A mixer drum turns on a hub below its floor, and two arms carry that hub from the tilt axis, one each side. Design the arm; we need 600 a year. Origin: where the drum's axis crosses the tilt axis. The pivot fitting is centred 420 mm out and has a flat 28 mm below the tilt axis for the arm. The hub's centre is 315 mm below, with a flat 42 mm out and 100 mm high. The drum's wall turns at 342 mm radius, then tapers from 80 mm below the axis to 247 mm radius at the floor; a plate under the floor reaches 258 mm below. The loaded drum weighs 1.7 kN, at any tilt, shared by both pivots. Their bearings lie up to 70 mm outside the fitting's centre. Outdoors, with mortar splashes.

With the drum lying on its side, each pivot pushes 850 N square to the arm's plane, so the arm is bent and twisted together. That calls for a closed section: 40 mm square S235 tube with a 3 mm wall.

At the hub the lever is 378 + 70 = 448 mm, which gives 380 Nm and about 82 MPa of bending. The 315 mm drop adds 268 Nm of twist, or 33 MPa of shear. Together that is about 100 MPa, well under the steel's 235.

One bend of 200 mm radius takes the tube round the drum's tapered corner, with no welded elbow at a stressed place. Straights of 87 and 178 mm remain at the ends for the bender to grip. Both ends are cut square and meet the flats, so they need no notching. Under the floor plate 37 mm stay free.

The part in CadQuery (millimetres):

```python
"""Yoke arm."""

import cadquery as cq

POST_W = 40
POST_WALL = 3
EYE_FLAT = 28
YOKE_X = 420
YOKE_Z = -315
YOKE_R = 200
HUB_FLAT = 42


def box_section(width=POST_W, height=POST_W, wall=POST_WALL):
    inner = (
        cq.Sketch()
        .rect(width - 2 * wall, height - 2 * wall)
        .vertices()
        .fillet(wall)
        .reset()
    )
    return (
        cq.Sketch()
        .rect(width, height)
        .vertices()
        .fillet(2 * wall)
        .reset()
        .face(inner, mode="s")
    )


section = box_section()

path = (
    cq.Workplane("XZ")
    .moveTo(YOKE_X, -EYE_FLAT)
    .lineTo(YOKE_X, YOKE_Z + YOKE_R)
    .tangentArcPoint((YOKE_X - YOKE_R, YOKE_Z), relative=False)
    .lineTo(HUB_FLAT, YOKE_Z)
)

tube = (
    cq.Workplane("XY", origin=(YOKE_X, 0, -EYE_FLAT))
    .placeSketch(section)
    .sweep(path)
)

result = tube
```
